The last link of a robot arm joins two hollow or geared axes at a right angle. Datum: where they cross; bending axis y, tool axis x.

- Steel hub: face y −56, spigot 85. Seven M4 from this part's side at radius 47.5, 90° to 270° in 30° steps; five from the hub's side at radius 46.5, −60° to 60°. Dowels, 5 mm, radius 47.5, 75° and 255°.
- Two mitre gears, 83 across, one on each axis, 33 to 56.5 from the crossing.
- Tool bearing: 90 across, x 57–70. Seal: 58 across, x 24–28. Ring nut between seal and gear: 63 across, x 29–33. Cap: 112 across, twelve M4 on 102.
- A cable hose enters from behind along x and passes the 46 mm hollow tool shaft.
- During assembly a pin must back the gear shaft along y.

Oil inside. Bending torque peaks at 150 N·m, tool torque at 110. The fixed wrist starts at y −60. At the bending axis's zero a 5 mm gauge lies in a notch in the wrist and one in this part, both at 180°. Number needed: 3,000 a year.

The gears need a closed, oil-tight corner, while the hose needs open space right beside it. So the part is a disc on the hub and a ring, 116 mm across, round the tool axis, joined at one side. Behind the ring the corner is cut away for the hose.

It is aluminium A356, cast in a gravity die round one sand core and aged to T6. Three sides are milled. The hub's 85 mm pilot is also most of the first gear's room, so one bore does both jobs.

The hub screws go all round. Those at the rear have their heads in the open corner. The five under the ring can't be reached from there, so they are threads in this part, with screws from the hub.

The seven rear screws have their heads high on the disc, 23 mm from the hub's face, and beside them the gear room narrows from 85 to 80 mm. Next to a straight room their head pockets, 8.3 mm wide, would leave 47.5 − 4.15 − 42.5 = 0.85 mm of cast wall to the oil, too little to rely on as oil-tight. The narrow room leaves 47.5 − 4.15 − 40 = 3.35 mm. The wall is thinnest from a pocket's floor to the edge of the wide bore, 0.85 mm across and 2.5 mm down, which makes 2.6 mm. The gear's teeth taper: where the room narrows the gear is 77.5 mm across, which leaves 1.2 mm all round, or 0.8 mm measured square to the slope of the teeth. The screws are M4x30. With washers 0.5 mm thick they reach 30 − 0.5 − 23 = 6.5 mm into the hub.

The front face is cut 0.15 mm below the tool bearing, so that the cap clamps the bearing's ring and not the casting. A plugged port on the bending axis lets the pin reach the gear shaft.

The part in FreeCAD (millimetres):

```python
"""Wrist head. J5 is the bending axis, J6 the tool axis."""

import math
import FreeCAD as App
import Part
from FreeCAD import Vector

CENTRE = (0, 0)
DRAFT = math.tan(math.radians(1.2))
STOCK = 3  # on cast faces that are machined
SHIM = 0.5  # nominal: the fitter measures, and picks each shim, in steps of 0.01, to set a mesh or to make up a bearing's width
NIP = 0.15  # a clamped ring stands so far proud of its seat: more than one ring's tolerance; a pair, which strays more, is shimmed to it
LEAD_IN = 0.5
CORD, CORD_GROOVE = 2, (2.7, 1.6)  # O-rings, squeezed by a fifth
M4_PITCH = 0.7
WAYS = {"+X": Vector(1, 0, 0), "-X": Vector(-1, 0, 0), "+Y": Vector(0, 1, 0), "-Y": Vector(0, -1, 0), "+Z": Vector(0, 0, 1), "-Z": Vector(0, 0, -1)}


def spot(axis, at, u=0, v=0):
    """The point at that place along an axis; u and v are the other two coordinates, in the order x, y, z."""
    return Vector(*{"X": (at, u, v), "Y": (u, at, v), "Z": (u, v, at)}[axis[-1]])


def on(way, at, point=CENTRE):
    """A place whose z points that way."""
    x, z = Vector(0, 1, 0) if way[1] == "X" else Vector(1, 0, 0), WAYS[way]
    return App.Placement(spot(way, at, *point), App.Rotation(x, z.cross(x), z, "ZXY"))


def polar(radius, angles):
    return [(radius * math.cos(math.radians(a)), radius * math.sin(math.radians(a))) for a in angles]


def circle_of(count, diameter, start=0):
    return polar(diameter / 2, [start + 360 * k / count for k in range(count)])


def oblong(u0, u1, v0, v1, radius=0):
    return [(u0, v0, radius), (u1, v0, radius), (u1, v1, radius), (u0, v1, radius)]


def corners(points, inset=0):
    """Corners (u, v, radius) moved inward by inset: one point for a sharp corner, three along the arc of a round one."""
    flat = [complex(*p[:2]) for p in points]
    hand = math.copysign(1, sum((a.conjugate() * b).imag for a, b in zip(flat, flat[1:] + flat[:1])))
    found = []
    for before, here, after, point in zip(flat[-1:] + flat[:-1], flat, flat[1:] + flat[:1], points):
        come, go = (here - before) / abs(here - before), (after - here) / abs(after - here)
        turn = math.atan2((go / come).imag, (go / come).real)
        left, side = 1j * (come + go) / abs(come + go), math.copysign(1, turn)
        here += left * hand * inset / math.cos(turn / 2)
        radius = max(point[2] - inset * hand * side, 0.5) if point[2:] and point[2] else 0
        reach = radius * abs(math.tan(turn / 2))
        arc = [here - come * reach, here + left * side * radius * (1 / math.cos(turn / 2) - 1), here + go * reach] if radius else [here]
        found.append([(p.real, p.imag) for p in arc])
    return found


def outline(axis, at, points, inset=0):
    """A wire of lines and corner radii, square to an axis."""
    arcs = [[spot(axis, at, *p) for p in arc] for arc in corners(points, inset)]
    edges = []
    for arc, following in zip(arcs, arcs[1:] + arcs[:1]):
        if len(arc) == 3:
            edges.append(Part.Arc(*arc).toShape())
        edges.append(Part.LineSegment(arc[-1], following[0]).toShape())
    return Part.Wire(edges)


def drafted(points, *stations):
    """Lofts an outline along z with draft away from the parting, z = 0. A station is (place, further inset)."""
    return Part.makeLoft([outline("Z", at, points, more + abs(at) * DRAFT) for at, more in stations], True, True)


def turned(section, way, at=0, point=CENTRE):
    """Revolves a half section of corners (diameter, place along the axis, radius)."""
    face = Part.Face(outline("Y", 0, [(d / 2, *rest) for d, *rest in section]))
    solid = face.revolve(Vector(0, 0, 0), Vector(0, 0, 1), 360)
    solid.Placement = on(way, at, point)
    return solid


def flat(way, points, top, floor):
    """A face or pocket within an outline."""
    return [Part.Face(outline(way, floor, points)).extrude(WAYS[way] * abs(top - floor))]


def bore(way, points, d, top, floor, seat=False):
    """A seat has a lead-in."""
    depth = abs(top - floor)
    mouth = [(d + 2 * LEAD_IN, 0), (d, -LEAD_IN)] if seat else [(d, 0)]
    return [turned([(0, 0), *mouth, (d, -depth), (0, -depth)], way, top, p) for p in points]


def holes(way, points, d, top, floor):
    depth = abs(top - floor)
    return [turned([(0, 0), (d, 0), (d, -depth), (0, -depth - 0.18 * d)], way, top, p) for p in points]


def taps(way, points, d, top, floor, pitch=M4_PITCH):
    depth = abs(top - floor)
    core, deep = d - pitch, depth + 2 * pitch
    section = [(0, 0), (d, 0), (d, -depth), (core, -depth), (core, -deep), (0, -deep - 0.18 * core)]
    return [turned(section, way, top, p) for p in points]


RING_D, RING_REAR, RING_FRONT, HEAD_FACE = 116, 24, 70, -56


def fore_section(x, side):
    """Ridged at the parting, z = 0, for draft."""
    return outline("X", x, [(side[0][0] + 1, 0, 0), *side, (side[-1][0] - 1, 0, 0), *((u, -v, r) for u, v, r in reversed(side))])


def head_body():
    body = turned([(0, RING_REAR - STOCK), (RING_D - 17, RING_REAR - STOCK), (RING_D, RING_REAR + 6, 4), (RING_D, RING_FRONT + 5), (0, RING_FRONT + 5)], "+X")
    body = body.fuse(turned([(0, HEAD_FACE - 5), (RING_D - 1, HEAD_FACE - 5), (RING_D - 1, -36, 4), (RING_D - 42, -22), (0, -22)], "+Y"))
    body = body.cut(drafted(oblong(-90, RING_REAR - 2.5, -23, 90, 3), (-70, -3), (0, 0), (70, -3)))
    fore = Part.makeLoft([fore_section(x, [(y, half - 14, 4), (y - 12, half, 4), (HEAD_FACE - 6, half, 0)])
                          for x, half, y in ((0, 55, -30), (RING_REAR + 8, 56, -6), (RING_FRONT + 6, 52, -6))], True, True)
    body = body.fuse(fore)
    return body.common(drafted(oblong(-70, RING_FRONT + 3.8, HEAD_FACE - 3.8, 70), (-70, 0), (0, 0), (70, 0)))


J6_BEARING_OUTSIDE = 90
J6_SEAL_OUTSIDE = 58
DOWEL = (5, 12)
MITRE_ROOM = 85
MITRE_FLOOR = 31.5
MITRE_FRONT = 33
MITRE_BACK = 56.5
HEAD_SCREWS = polar(47.5, range(90, 271, 30))
HUB_SCREWS = polar(46.5, range(-60, 61, 30))
HEAD_DOWELS = polar(47.5, (75, 255))
CAP_SCREWS = circle_of(12, 102, 15)
RING_NUT_WIDTH = 4
NUT_AT = MITRE_FRONT - RING_NUT_WIDTH
J6_SEAL_AT = 24
J6_SEAT = MITRE_BACK + SHIM


def port(way, points, face, sunk=6):
    """A spot-faced M10x1 hole for a plug."""
    out = 1 if way[0] == "+" else -1
    return [bore(way, points, 16, face + sunk * out, face), taps(way, points, 10, face, face - 12 * out, 1)]


HEAD_SCREW_SEAT, RING_PLUG = HEAD_FACE + 23, (46, 0)  # the seat is for M4x30 screws with washers 0.5 thick
ROOM_STEP = (80, -35.5)  # the gear room narrows to this width from here on, as the gear does, and leaves a sound wall beside the screw heads
ANVIL_PORT_FACE = -24.5  # through this port a pin backs the gear shaft on the bending axis while a gear is pressed onto its far end
CAP_SEAT = RING_FRONT - NIP  # the cap bears on the bearing's split outer ring alone, and an O-ring round that ring keeps the oil in
CAP_CORD_FLOOR = RING_FRONT - CORD_GROOVE[1]
HEAD_CUTS = [
    # hub face
    flat("-Y", oblong(-90, 105, -90, 90, 26), HEAD_FACE - 4, HEAD_FACE),
    # hub pilot and gear room
    bore("-Y", [CENTRE], MITRE_ROOM, HEAD_FACE, ROOM_STEP[1], seat=True),
    # narrow end of the gear room
    bore("-Y", [CENTRE], ROOM_STEP[0], ROOM_STEP[1], -MITRE_FLOOR),
    # J5 zero notch, one of a pair across a joint: at that axis's zero a 5 mm gauge lies in both
    flat("-Y", oblong(-54.5 - 14, -54.5, -2.5, 2.5, 2), HEAD_FACE, HEAD_FACE + 8),
    # front face
    flat("+X", oblong(-90, 90, -90, 90, 26), RING_FRONT + 4, CAP_SEAT),
    # room for the cap's O-ring
    bore("+X", [CENTRE], J6_BEARING_OUTSIDE + 2 * CORD + 1, CAP_SEAT, CAP_CORD_FLOOR),
    # J6 bearing
    bore("+X", [CENTRE], J6_BEARING_OUTSIDE, CAP_CORD_FLOOR, J6_SEAT, seat=True),
    # gear room
    bore("+X", [CENTRE], MITRE_ROOM - 0.5, J6_SEAT, NUT_AT - 0.5),
    # J6 seal
    bore("+X", [CENTRE], J6_SEAL_OUTSIDE, NUT_AT - 0.5, J6_SEAL_AT, seat=True),
    # sleeve hole
    bore("+X", [CENTRE], 52, J6_SEAL_AT, 19),
    # cap screws
    taps("+X", CAP_SCREWS, 4, CAP_SEAT, RING_FRONT - 9.5),
    # hub screws
    holes("-Y", HEAD_SCREWS, 4.5, HEAD_FACE, HEAD_SCREW_SEAT + 1),
    # screws from the hub
    taps("-Y", HUB_SCREWS, 4, HEAD_FACE, HEAD_FACE + 10.2),
    # hub dowels, reamed for half of a dowel
    holes("-Y", HEAD_DOWELS, DOWEL[0], HEAD_FACE, HEAD_FACE + DOWEL[1] / 2 + 1.5),
    # heads of the hub screws
    bore("+Y", HEAD_SCREWS, 8.3, -22, HEAD_SCREW_SEAT),
    # oil drain
    *port("+Y", [RING_PLUG], RING_D / 2 - 3),
    # anvil port
    *port("+Y", [CENTRE], ANVIL_PORT_FACE, 3)]
# holes for a hose clip
HEAD_TAPS = [taps(way, [(52, -22)], 4, side * 55, side * 47) for way, side in (("+Z", 1), ("-Z", -1))]


def head_core():
    core = turned([(0, 15), (46, 15), (46, 32), (78, 32, 3), (78, 80), (0, 80)], "+X")
    return core.fuse(turned([(0, -70), (MITRE_ROOM - 2 * STOCK, -70), (MITRE_ROOM - 2 * STOCK, -MITRE_FLOOR - STOCK, 3), (0, -MITRE_FLOOR - STOCK)], "+Y"))


casting = head_body().cut(head_core()).removeSplitter()

part = casting
for tools in HEAD_CUTS + HEAD_TAPS:
    part = part.cut(tools)

result = part
Part.show(result)
```
